A palm-sized model truck's steering servo needs a lid for its base, under the circuit board. Heights are from the outer face, positions from the centre of the 15.2 × 8 mm outline.

- The body begins at height 1.3. Its opening is 13.7 × 6.5 mm, with the corners at (+x, −y) and (−x, +y) cut off by 2 mm, and every corner then rounded to a radius of 1.1 mm. The lid must locate in it.
- The board's underside is at 1.7; give its components as much depth as possible. A PET film of 9.2 × 5.2 × 0.1 mm, glued to the lid's floor, insulates them from the metal.
- Two M1.2 × 3 screws at (6.6, −3) and (−6.6, 3), heads 1.8 × 0.65 mm, must not stand proud and must reach at least 2 mm into the body.
- A rubber grommet at (−5.8, −0.4) passes the lead: 4 × 2 mm with round ends through a 0.5 mm floor, and a 4.3 × 2.6 mm flange inside. Its long side lies along y.
- A groove of 1.25 mm radius, 0.35 mm deep, runs up the body's +x side at y = 2.05. Carry it on into the lid.
- Match a black anodised aluminium body. 10,000 a year.

To match the body in colour and wear, the lid is milled from the same 6061-T6 and anodised black.

The floor is 0.5 mm, which leaves 1.2 mm under the board, and 1.1 mm where the film lies. A lip 0.38 mm wide enters the body's opening with 0.02 mm all round. It ends at 1.6 mm, 0.1 mm short of the board, so it keeps the board in place without clamping it.

The screw heads lie in corner notches 0.8 mm deep, 0.15 mm below the face. That leaves 0.5 mm of metal under each head and 2.5 mm of screw in the body. The notches are open to both sides of their corner. The pocket's corners are cut off there, so 0.4 mm of wall stands between notch and pocket.

The grommet's flange is wider than the space beside the lip, so its recess cuts through the lip and leaves 0.5 mm of outer wall. Towards the notch at (−6.6, 3) it leaves 0.32 mm, the lid's thinnest wall. The outer edge is broken by 0.25 mm, and the body's groove runs on in the right side, down to height 0.7.

The part in FreeCAD (millimetres):

```python
"""Base cover."""

import math
import FreeCAD as App
import Part
from FreeCAD import Vector

WIDTH, THICK, CORNER_R = 15.2, 8, 0.5
BASE_SEAM = 1.3  # seam between base cover and body
EDGE = 0.25
FLUTE_D = 2.5
FLUTE_DEEP = 0.35
FLUTE_Y = 2.05
FLUTE_FROM = 0.7
FLUTE_AT = (WIDTH / 2 + FLUTE_D / 2 - FLUTE_DEEP, FLUTE_Y)
SCREW_CLEAR = 1.3
SCREW_INSET, NOTCH_R, NOTCH_DEEP = 1, 1.05, 0.8
SCREWS = [(side * (WIDTH / 2 - SCREW_INSET), -side * (THICK / 2 - SCREW_INSET)) for side in (1, -1)]
LOCATE = 0.02
WALL, BAY_CUT, BAY_R = 0.75, 2, 1.1  # the board's bay; two of its corners are cut off beside the screws
BOARD_Z = 1.7
BOARD_PLAY = 0.1
FLOOR, LIP_WIDE, LIP_TOP = 0.5, 0.4, BOARD_Z - BOARD_PLAY
LEAD_X, LEAD_Y = -5.8, -0.4
GROMMET_L = 4
GROMMET_W = 2
FLANGE_L = 4.3
FLANGE_W = 2.6


def round_corners(prism, radius):
    """Fillet the upright edges of a prism."""
    upright = [e for e in prism.Edges if abs(e.Vertexes[0].Z - e.Vertexes[-1].Z) > 1e-4]
    return prism.makeFillet(radius, upright)


def rounded_box(x, y, length, width, height, radius):
    """A box on z = 0, centred on x, y."""
    box = Part.makeBox(length, width, height, Vector(x - length / 2, y - width / 2, 0))
    return round_corners(box, radius)


def bay(z, height, inset=0.0, radius=BAY_R):
    """The board's bay, or what lies inset within it."""
    x, y = WIDTH / 2 - WALL - inset, THICK / 2 - WALL - inset
    cut = BAY_CUT - inset * (2 - math.sqrt(2))
    points = [(-x, -y), (x - cut, -y), (x, cut - y), (x, y), (cut - x, y), (-x, y - cut), (-x, -y)]
    outline = Part.makePolygon([Vector(px, py, z) for px, py in points])
    return round_corners(Part.Face(outline).extrude(Vector(0, 0, height)), radius)


def lead_slot(length, width, z, height):
    """A slot along y, around the lead."""
    r, half = width / 2, (length - width) / 2
    left, right = LEAD_X - r, LEAD_X + r
    low, high = LEAD_Y - half, LEAD_Y + half
    outline = Part.Wire([
        Part.LineSegment(Vector(right, low, z), Vector(right, high, z)).toShape(),
        Part.Arc(Vector(right, high, z), Vector(LEAD_X, high + r, z), Vector(left, high, z)).toShape(),
        Part.LineSegment(Vector(left, high, z), Vector(left, low, z)).toShape(),
        Part.Arc(Vector(left, low, z), Vector(LEAD_X, low - r, z), Vector(right, low, z)).toShape(),
    ])
    return Part.Face(outline).extrude(Vector(0, 0, height))


def notch(screw, radius):
    """Room for a screw's head, open to both sides of its corner."""
    x, y = screw
    return rounded_box(x + math.copysign(radius, x), y + math.copysign(radius, y),
                       4 * radius, 4 * radius, NOTCH_DEEP, radius)


cover = rounded_box(0, 0, WIDTH, THICK, BASE_SEAM, CORNER_R)
cover = cover.makeChamfer(EDGE, [e for e in cover.Edges if abs(e.CenterOfMass.z) < 1e-4])
# the lip enters the body, and stops just short of the board
cover = cover.fuse(bay(BASE_SEAM, LIP_TOP - BASE_SEAM, LOCATE)).removeSplitter()
cover = cover.cut(bay(FLOOR, BOARD_Z, LIP_WIDE))
cover = cover.cut(lead_slot(FLANGE_L, FLANGE_W, FLOOR, BOARD_Z))
cover = cover.cut(lead_slot(GROMMET_L, GROMMET_W, 0, FLOOR))
for screw in SCREWS:
    cover = cover.cut(notch(screw, NOTCH_R))
    cover = cover.cut(Part.makeCylinder(SCREW_CLEAR / 2, 2 * BOARD_Z, Vector(*screw, -BOARD_Z / 2)))
cover = cover.cut(Part.makeCylinder(FLUTE_D / 2, BASE_SEAM, Vector(*FLUTE_AT, FLUTE_FROM)))

result = cover.removeSplitter()
Part.show(result)
```
